After winding, each of the 18 stator slots in a 380 V spindle motor has to be closed towards the rotor, so that no wire drops into the air gap or tracks to the iron. With 3,000 motors a year that is 54,000 pieces.

Radii are from the motor's axis, lengths from the core's rear end. The core runs from 0 to 100. Each slot begins at radius 21, behind a mouth 2 mm wide, and ends at 29.2. It already has an insulating liner, whose inner faces are 4.46 mm apart at radius 21 and open outwards at 20° included. The liner's edges end at radius 21, and it stands 3 mm out of the core at both ends.

Leave at least 2.5 mm of surface path from wire to iron everywhere, and as much room for copper as you can. The piece is pushed in endways past the finished coil and then varnished. Reckon on 150 °C.

A flat strip across the slot would touch the liner only along its edges, and the path from wire to iron there would be no longer than the strip is thick. So the wedge is a U with its open side away from the rotor. Its legs lie against the liner and reach 2.5 mm into the slot, which gives the path asked for.

The web is flat for 3.6 mm over a 2 mm mouth, so it rests on the tooth tips by about 0.8 mm a side and cannot fall through. The legs lean out at 10° each to follow the liner. At 106 mm long, the wedge stands 3 mm out of each end of the core, level with the liner.

It is aramid paper, which stands 150 °C and takes varnish. At 0.25 mm thick it uses little of the copper's room. Strips are stamped from sheet and creased along two lines, with a 0.25 mm radius inside; 54,000 a year justify the tool.

The model, in CadQuery:

```python
"""Slot wedge."""

import math
import cadquery as cq

STACK = 100
SLOTS = 18
TOOTH = 2.4
SLOT_IN = 21
PAPER, LAP, CUFF = 0.25, 2.5, 3  # the U of each wedge laps inside its liner, and both stand out of the core


def slot_half(at, inset=0):
    """Half the width of a stator slot between parallel teeth."""
    half = math.pi / SLOTS
    return at * math.tan(half) - (TOOTH / 2 + inset) / math.cos(half)


def wedge_outline(inset=0):
    start, end = SLOT_IN + inset, SLOT_IN + LAP
    points = [
        (at, side * slot_half(at, PAPER + inset))
        for at, side in ((start, -1), (end, -1), (end, 1), (start, 1))
    ]
    return (
        cq.Sketch()
        .polygon(points + points[:1])
        .vertices("<X")
        .fillet(2 * PAPER - inset)
        .reset()
    )


base = cq.Workplane("XY", origin=(0, 0, -CUFF))
outside = base.placeSketch(wedge_outline()).extrude(STACK + 2 * CUFF)
inside = base.placeSketch(wedge_outline(PAPER)).extrude(STACK + 2 * CUFF)

result = outside.cut(inside)
```
